- Seals the end of a linear guide's runner: keeps dust out of the ball tracks and grease in.
- Datum: the screw's axis.
- Rail: channel 62 mm wide, floor 22 mm below. Ball tracks at (±30.5, −12) mm are pointed arches of 3.3 mm radius, each with a relief 1.8 mm high reaching 4.7 mm out from the track's centre.
- A 15 mm ball screw turns in the middle and must not be rubbed.
- The seal is clamped to 0.8 mm between a plastic cap and a steel plate, over four collars of 5.8 mm at (±8.5, −17) and (±26.2, +14.2). Cap and plate are 60 mm wide and end 18 mm above the axis.
- Wire tips, 1 mm, pass at (±28, −12).
- Speed 500 mm/s, greased, 5 to 40 °C.
- 1,200 a year.

Only the ball tracks need wiping, and every other contact would add drag. The sheet therefore stays 0.5 mm off the channel's walls and floor. Two lobes follow the track's arches but are 0.25 mm larger, so they press lightly on the running surfaces. A narrow tab enters each relief without touching it.

The hole for the screw is 16 mm, leaving 0.5 mm all round. That slows dirt but doesn't seal the screw's thread, which I accept under a covered slide.

NBR stands grease. A 1 mm sheet squeezed to 0.8 is gripped firmly between cap and plate. The four 5.8 mm holes fit the collars and place the lobes; 2.5 mm holes pass the wire tips freely. The shape is flat, so a punch and die cut it in one stroke. They must be wire-eroded and hold the outline to ±0.1 mm, which leaves the lobes a lap of at least 0.15 mm and keeps the tabs, 0.125 mm clear, off their reliefs. A steel-rule die won't do: it strays by 0.25 mm or more, the lobes' whole lap, and its rule can't be bent round tabs 1.55 mm wide.

The part in FreeCAD (millimetres):

```python
"""Wiper. Rubber sheet whose two lobes press into the rail's tracks; it runs clear of the channel and the screw."""

import math
import FreeCAD as App
import Part
from FreeCAD import Vector

AXIS_Z = 32
CHANNEL_W = 62
FLOOR_H = 10
BALL_D = 6.35
TRACK_X, TRACK_Z = 30.5, 20
ARCH_R = 3.3  # each flank is 0.52 of the ball's diameter in radius, and bears at 45 degrees
ARCH_OFFSET = (ARCH_R - BALL_D / 2) * math.sin(math.radians(45))
ROOT_W = 1.8
RAIL_ROOT = 4.7
WIRE_TIP_X = 28
WIRE_PASS_D = 2.5
BLOCK_Z1 = 50
RETURN_BOLTS = [(s * x, z - AXIS_Z) for s in (-1, 1) for x, z in ((8.5, 15), (26.2, 46.2))]
WIPER_T = 1
WIPER_GAP = 0.5
WIPER_LAP = 0.25
WIPER_BORE = 16
COLLAR_D = 5.8


def pair(x, y=0):
    return [(-x, y), (x, y)]


WIRE_HOLES = pair(WIRE_TIP_X, TRACK_Z - AXIS_Z)


def holes(spots, d, depth):
    return [Part.makeCylinder(d / 2, depth, Vector(x, y, 0)) for x, y in spots]


def arches(wider=0):
    """The room round a loaded ball: two facing Gothic arches."""
    radius = ARCH_R + wider
    apex = math.sqrt(radius ** 2 - ARCH_OFFSET ** 2) - ARCH_OFFSET
    mid = radius * math.sin(math.radians(45)) - ARCH_OFFSET
    corners = [(apex, 0), (0, -apex), (-apex, 0), (0, apex), (apex, 0)]
    middles = [(mid, -mid), (-mid, -mid), (-mid, mid), (mid, mid)]
    edges = [
        Part.Arc(Vector(*start), Vector(*middle), Vector(*end)).toShape()
        for start, middle, end in zip(corners, middles, corners[1:])
    ]
    return Part.Face(Part.Wire(edges))


lobe = arches(WIPER_LAP).extrude(Vector(0, 0, WIPER_T))

width = CHANNEL_W - 2 * WIPER_GAP
sheet = Part.makeBox(
    width,
    BLOCK_Z1 - FLOOR_H - WIPER_GAP,
    WIPER_T,
    Vector(-width / 2, FLOOR_H + WIPER_GAP - AXIS_Z, 0),
)
sheet = sheet.makeFillet(1, [e for e in sheet.Edges if e.BoundBox.ZLength > WIPER_T / 2])

root_l = 2 * RAIL_ROOT - WIPER_LAP
root_w = ROOT_W - WIPER_LAP
lobes = []
for x, y in pair(TRACK_X, TRACK_Z - AXIS_Z):
    lobes.append(lobe.translated(Vector(x, y, 0)))
    lobes.append(Part.makeBox(root_l, root_w, WIPER_T, Vector(x - root_l / 2, y - root_w / 2, 0)))
wiper = sheet.multiFuse(lobes).removeSplitter()

wiper = wiper.cut(
    holes([(0, 0)], WIPER_BORE, WIPER_T)
    + holes(RETURN_BOLTS, COLLAR_D, WIPER_T)
    + holes(WIRE_HOLES, WIRE_PASS_D, WIPER_T)
)

result = wiper
Part.show(result)
```
